Brackets on a garden robot's slotted aluminium frame are held by pairs of M5 screws, 20 mm apart, and this part is what the two screws pull against inside the slot. From the frame's face inward, the slot has a V-shaped mouth that narrows from 9.2 mm to 6.2 mm at 1.5 mm deep, a neck 6.2 mm wide, lips whose undersides lie 1.8 mm deep, a space 11 mm wide down to 3.45 mm, and then sides that close to 5.7 mm at the floor, 6.1 mm deep. It is started on its screws and slides in from the slot's end together with the bracket; each screw ends 5 to 5.6 mm below the face and is drawn to 3 kN at most, outdoors, and 12,000 are needed a year.

At 12,000 a year, one extruded section that is only sawn, drilled, tapped and tumbled is the least work per piece. I take 6063-T6, the usual extrusion alloy.

The section follows the slot: 10.4 mm wide under the lips, 3.5 mm thick, and narrowed to 6.4 mm at the back so that it clears the closing sides. A rib 6 mm wide and 1.5 mm high stands between the lips, through the neck and into the mouth. It keeps the bar straight while it slides, and lengthens the thread from 3.5 to 5 mm.

The length of 40 mm leaves 10 mm beyond each hole. The lips then bear on (10.4 - 6.2) x 40 = 168 mm², which is 36 MPa with both screws at 3 kN. The back lies 5.3 mm below the face, 0.8 mm clear of the floor, so the bar never jams before it clamps.

The part in FreeCAD (millimetres):

```python
"""Nut bar 40."""

import FreeCAD as App
import Part
from FreeCAD import Vector

CELL = 20
NUT_BAR_W = 10.4
NUT_BAR_BACK = 6.4
NUT_BAR_EDGE = 1.4
NUT_BAR_T = 3.5
NUT_BAR_RIB = (6, 1.5)
NUT_BAR_HALF = [(NUT_BAR_BACK / 2, -NUT_BAR_T), (NUT_BAR_W / 2, -NUT_BAR_EDGE), (NUT_BAR_W / 2, 0), (NUT_BAR_RIB[0] / 2, 0), (NUT_BAR_RIB[0] / 2, NUT_BAR_RIB[1])]
NUT_BAR_SECTION = NUT_BAR_HALF + [(-y, z) for y, z in NUT_BAR_HALF[::-1]]


def nut_bar(length, holes):
    """Lies along x behind the lips of a slot, its bearing face on z = 0 and its rib between the lips."""
    points = [Vector(-length / 2, y, z) for y, z in NUT_BAR_SECTION]
    section = Part.Face(Part.makePolygon(points + points[:1]))
    bar = section.extrude(Vector(length, 0, 0))
    for i in range(holes):
        x = (i - (holes - 1) / 2) * CELL
        bar = bar.cut(Part.makeCylinder(5 / 2, NUT_BAR_T + NUT_BAR_RIB[1] + 2, Vector(x, 0, -NUT_BAR_T - 1)))
    return bar


def make_nut_bar_40():
    return nut_bar(2 * CELL, 2)


result = make_nut_bar_40()
Part.show(result)
```
